At the end of each arm of a quadcopter, a flat motor plate is fixed to a carbon tube. The tube rests in a cradle on the plate, and this part holds it down.

- Tube: 25 mm outside, with a wall of only 1 mm; its axis lies 15 mm above the plate's face.
- Plate: 40 mm wide here and 4 thick, with four M3 threads at 9 mm to either side of the clamp's middle along the tube, and 16.7 to either side of the axis.
- Load: the rotor's 62 N presses the plate toward the tube, 72 mm beyond the clamp's middle, on two arms, and away from it, 60 mm beyond, on the other two. Both try to tilt the plate.
- The grip must not loosen under vibration, nor crush the tube.
- It must come off with a hex key.
- Outdoors, 600 a year.

The tilting moment is 62 x 0.072 = 4.5 N·m. Between screw pairs 18 mm apart that is 250 N, about 125 N a screw, which M3 holds easily. The thin tube is the delicate partner, so the clamp is a saddle 30 mm long that fits the whole upper half of the tube and spreads the pressure.

Its feet stop 0.5 mm above the plate. The screws therefore pull on the tube and never bottom out on the plate. It also means that only their torque limits the squeeze. At 1 N·m, usual for M3, each would pull about 1.7 kN; the tube's two sides would carry 6.7 kN over 30 mm, or 111 MPa, with bending on top between saddle and cradle, and could crack. So tighten them to 0.3 N·m: about 500 N a screw, four times the tilting load, and 33 MPa in the tube's sides. So light a pull can shake loose, so the threads get medium-strength threadlocker, which a hex key still undoes. At 0.3 N·m the bending still comes on top: where the push runs 0.5 mm off the middle of the 1 mm wall, it adds 100 MPa. So before any arm flies, clamp an offcut of the tube at 0.6 N·m and look for cracks, inside and out. The feet are 3.5 thick and 39.6 across, just inside the plate's edges.

In 6061 the crown is 2.5 mm thick. Bare aluminium corrodes against carbon fibre in the wet, so the clamp is anodised, 15 µm thick and sealed, once all cutting is done. That narrows the bore by 0.015 mm, less than the tube's own diameter varies. The plate's cradle is aluminium against the same tube, so I ask the plate's designer for the same coat there. The screws stand close to the tube, so their heads sink into 6.4 mm flutes. These leave 1 mm of wall beside each head, the thinnest place in the part. The section is constant along the tube, so I mill the profile on end, face it to length, then cut flutes and holes from above.

The model, in CadQuery:

```python
"""Tube clamp."""

import math
import cadquery as cq

ARM_D = 25
CLEAR = {3: 3.4, 4: 4.5, 6: 6.6, 10: 10.5}
TUBE_Z = 15
MOUNT_HALF = 20
CLAMP_LONG, CLAMP_SCREW, CLAMP_FOOT, CLAMP_LIFT, FLUTE_D = 30, (9, 16.7), 4, 0.5, 6.4


def polar(r, angle, about=(0, 0)):
    return about[0] + r * math.cos(math.radians(angle)), about[1] + r * math.sin(math.radians(angle))


def both_sides(*points):
    """A right half outline, completed by its mirror image."""
    return [*points, *((-p[0], *p[1:]) for p in reversed(points) if p[0])]


def bore(z, d, depth):
    x, y = CLAMP_SCREW
    return cq.Workplane("XY", origin=(0, 0, z)).rarray(2 * x, 2 * y, 2, 2).circle(d / 2).extrude(depth)


def make_tube_clamp():  # anodised 15 µm and sealed after all cutting, against corrosion on the carbon tube
    r, foot = ARM_D / 2 + 2.5, MOUNT_HALF - 0.2
    body = (
        cq.Workplane("YZ")
        .polyline(both_sides((foot, CLAMP_LIFT), (foot, CLAMP_FOOT), polar(r, 20, (0, TUBE_Z))))
        .close()
        .extrude(CLAMP_LONG / 2, both=True)
    )
    ring = cq.Workplane("YZ").center(0, TUBE_Z).circle(r).extrude(CLAMP_LONG / 2, both=True)
    channel = (
        cq.Workplane("YZ")
        .moveTo(-ARM_D / 2, 0)
        .lineTo(-ARM_D / 2, TUBE_Z)
        .threePointArc((0, TUBE_Z + ARM_D / 2), (ARM_D / 2, TUBE_Z))
        .lineTo(ARM_D / 2, 0)
        .close()
        .extrude(CLAMP_LONG / 2, both=True)
    )
    return (
        body.union(ring)
        .cut(channel)
        .cut(bore(CLAMP_FOOT, FLUTE_D, ARM_D))
        .cut(bore(0, CLEAR[3], CLAMP_FOOT))
    )


result = make_tube_clamp()
```
